A phone of 200 g, up to 9.5 mm thick, stands on two of these brackets at the front of a robot car. Each also links the holder's front upright to its rear jaw.

Measure from the upright's rear face at the level of the phone's lower edge. The upright has a hole for an M4 bolt 7 mm below that level, and another part occupies the same face from 13.35 mm below. The rear jaw is a strip 12.7 mm wide and 1 mm thick that leans 8° forward. Its rear face passes 12.8 mm behind the datum at 7.8 mm up, where an M4 screw with a 2.2 mm head holds it. Its tip is 58 mm up.

The jaw presses on the phone with about 3 N at its tip. If someone lifts the car by it, the tip takes 12 N in any direction, and nothing may stay bent. Twenty a year, used indoors.

The phone needs a clear floor, so both fixings must keep out of its way. A Z-shaped bracket does that. The front leg is folded down, which puts its bolt below the phone. The rear leg is folded up and 8° past square, which gives the jaw its lean.

Lifting sets the material. At the front bolt, 12 N acts on 58 + 7 = 65 mm, or 780 N mm. Beside a 4.4 mm hole in 1 mm sheet that is 780 / 1.38 = 565 MPa. So it is C45, laser cut, folded soft, then hardened, tempered to 28–31 HRC and zinc plated. At that hardness it yields at about 700 MPa; in its usual temper it yields at about 490 MPa, and would stay bent.

The step is 14.7 mm deep overall. With the jaw in place, 13 mm remain at the phone's lower edge and 9.4 mm in front of the screw head, so the thickest phone touches the head and has to spread the holder by under 0.1 mm. The front leg ends 5.5 mm below its hole, 0.85 mm clear of the part underneath. The rear leg is rounded to the strip's width.

CAD program (CadQuery, mm):

```python
"""Step bracket. The phone stands on z = 0; the front leg bears on the upright at y = 0."""

import math

import cadquery as cq

SHEET = 1
BEND_R = 1.5
STRIP_W, STRIP_HOLE = 12.7, 4.4
LEG_HOLE_Z = 9
STEP_W, STEP_HOLE_Z, STEP_TIP = 15, 7, 5.5  # the step's front leg points down, so that its screw lies below the phone
STEP_KNEE, STEP_RISE = SHEET / 2 - STEP_W, LEG_HOLE_Z - SHEET / 2  # the rear leg's root and hole, on the sheet's middle line
LEAN = 8  # the slot narrows from 13 to 5 mm, and pinches a phone of 7 to 9.5 mm with about 3 N; the phone opens it by leaning on the uprights' tips


def round_end(part, face, tip=STRIP_W / 2):
    """Drills a leg at the origin of a plane on its face, and rounds it off along that plane's y."""
    y = tip - STRIP_W / 2
    end = cq.Workplane(face).center(0, y + STRIP_W).rect(2 * STRIP_W, 2 * STRIP_W).extrude(2 * SHEET, both=True)
    end = end.cut(cq.Workplane(face).center(0, y).circle(STRIP_W / 2).extrude(2 * SHEET, both=True))
    hole = cq.Workplane(face).circle(STRIP_HOLE / 2).extrude(2 * SHEET, both=True)
    return part.cut(end).cut(hole)


lean = math.radians(LEAN)
knee = cq.Plane((0, STEP_KNEE, -SHEET / 2), xDir=(-1, 0, 0), normal=(0, math.cos(lean), -math.sin(lean)))
LEANING = cq.Plane(knee.toWorldCoords((0, STEP_RISE, SHEET / 2)), xDir=knee.xDir, normal=knee.zDir)

top_front = LEANING.toWorldCoords((0, STRIP_W, 0))
top_back = LEANING.toWorldCoords((0, STRIP_W, -SHEET))
miter = SHEET / 2 * math.tan(math.radians(45 + LEAN / 2))  # from the knee's middle line to its corners, along y
bottom = -STEP_HOLE_Z - STRIP_W

near = cq.selectors.NearestToPointSelector
body = (
    cq.Workplane("YZ")
    .polyline([
        (top_front.y, top_front.z),
        (STEP_KNEE + miter, 0),
        (0, 0),
        (0, bottom),
        (-SHEET, bottom),
        (-SHEET, -SHEET),
        (STEP_KNEE - miter, -SHEET),
        (top_back.y, top_back.z),
    ])
    .close()
    .extrude(STRIP_W / 2, both=True)
    .edges(near((0, STEP_KNEE + miter, 0)) + near((0, -SHEET, -SHEET)))
    .fillet(BEND_R)
    .edges(near((0, STEP_KNEE - miter, -SHEET)) + near((0, 0, 0)))
    .fillet(BEND_R + SHEET)
)

front = cq.Plane((0, 0, -STEP_HOLE_Z), xDir=(1, 0, 0), normal=(0, 1, 0))
result = round_end(round_end(body, LEANING), front, STEP_TIP)
```
